This part carries one coil of a guitar pickup: 5,000 turns of 0.063 mm enamelled wire, taped and dipped in wax. Origin: the centre of its underside, y along the coil, z up.

Six steel pole screws, M2.5 with heads 4.5 mm in diameter and 1.8 mm high, go down through it at y = ±5.2, ±15.6 and ±26 into a threaded steel bar below. Two 2.2 mm thread-forming screws come up from below at y = ±20.8 and reach 5 mm into it. A twin coil stands beside it, 18.5 mm from centre to centre, and the window around the pair is 70 mm long. The top may stand at most 10 mm above the underside, and is in full view under the strings. Loads are the winding tension and the screws. Two go into each guitar, so 40,000 a year.

A spool with thin flanges, in these numbers, is an injection moulding. I choose ABS; two side cores form the winding space. The bobbin is 68 × 18.3 × 9 mm with round ends, so it clears its twin by 0.2 mm.

The core is 7.4 mm wide. Flanges of 1.3 mm, thinning to 1.1 mm at the rim for draft, leave about 5.4 × 6.4 mm of winding space, or 35 mm² a side, but only 4.3 × 6.4 mm, or 27.5 mm², round the ends. The wire, about 0.072 mm over its enamel and counted as squares, needs 5,000 × 0.072² = 26 mm². It fits, but at the ends it builds up to 26 / 6.4 = 4.05 mm, which leaves only 0.25 mm for loose lay and tape. So it must be wound evenly, under steady tension, and taped thinly.

The pole holes are 2.7 mm, with 5 mm recesses 1.5 mm deep, so a seated head stands only 0.3 mm proud. Below a straight seat the holes widen for draft. Between the poles, five blind holes 7 mm deep core the thick middle. They taper from 1.9 to 1.7 mm, and the outer two take the fixing screws.

The part in FreeCAD (millimetres):

```python
"""Screw bobbin."""

from math import radians, tan

import FreeCAD as App
import Part
from FreeCAD import Vector

POLE_PITCH = 10.4
POLE_D = 5
POLE_SINK = 1.5
POLE_SEAT = 2.8
BOBBIN_L, BOBBIN_W, BOBBIN_H, FLANGE_T, FLANGE_EDGE, CORE_W = 68, 18.3, 9, 1.3, 1.1, 7.4
DRAFT = 1


def row(pitch):
    """The y of the six pole screws."""
    return [(2.5 - k) * pitch for k in range(6)]


def slot(length, width, height):
    """A block with round ends, long in y."""
    r = width / 2
    y = length / 2 - r
    outline = Part.Wire([
        Part.LineSegment(Vector(r, -y, 0), Vector(r, y, 0)).toShape(),
        Part.Arc(Vector(r, y, 0), Vector(0, y + r, 0), Vector(-r, y, 0)).toShape(),
        Part.LineSegment(Vector(-r, y, 0), Vector(-r, -y, 0)).toShape(),
        Part.Arc(Vector(-r, -y, 0), Vector(0, -y - r, 0), Vector(r, -y, 0)).toShape(),
    ])
    return Part.Face(outline).extrude(Vector(0, 0, height))


def winding_room():
    """The groove of a bobbin, drafted toward both sides."""
    core = slot(5 * POLE_PITCH + CORE_W, CORE_W, BOBBIN_H)
    points = [
        (0, FLANGE_T),
        (BOBBIN_W / 2, FLANGE_EDGE),
        (BOBBIN_W / 2, BOBBIN_H - FLANGE_EDGE),
        (0, BOBBIN_H - FLANGE_T),
        (-BOBBIN_W / 2, BOBBIN_H - FLANGE_EDGE),
        (-BOBBIN_W / 2, FLANGE_EDGE),
    ]
    outline = Part.makePolygon([Vector(x, -BOBBIN_L / 2, z) for x, z in points + points[:1]])
    return Part.Face(outline).extrude(Vector(0, BOBBIN_L, 0)).cut(core)


hole = 2.7
counterbore = POLE_SINK
poles = row(POLE_PITCH)
draft_h = BOBBIN_H - POLE_SEAT

part = slot(BOBBIN_L, BOBBIN_W, BOBBIN_H).cut(winding_room())
for y in poles:
    part = part.cut(Part.makeCylinder(hole / 2, POLE_SEAT, Vector(0, y, draft_h)))
    part = part.cut(Part.makeCylinder(POLE_D / 2, counterbore, Vector(0, y, BOBBIN_H - counterbore)))

# drafted under the straight seat
for y in poles:
    part = part.cut(
        Part.makeCone(hole / 2 + draft_h * tan(radians(DRAFT)), hole / 2, draft_h, Vector(0, y, 0))
    )

# cored; the outer two take the bobbin screws
for k in range(-2, 3):
    part = part.cut(Part.makeCone(0.95, 0.85, BOBBIN_H - 2, Vector(0, k * POLE_PITCH, 0)))

result = part.removeSplitter()
Part.show(result)
```
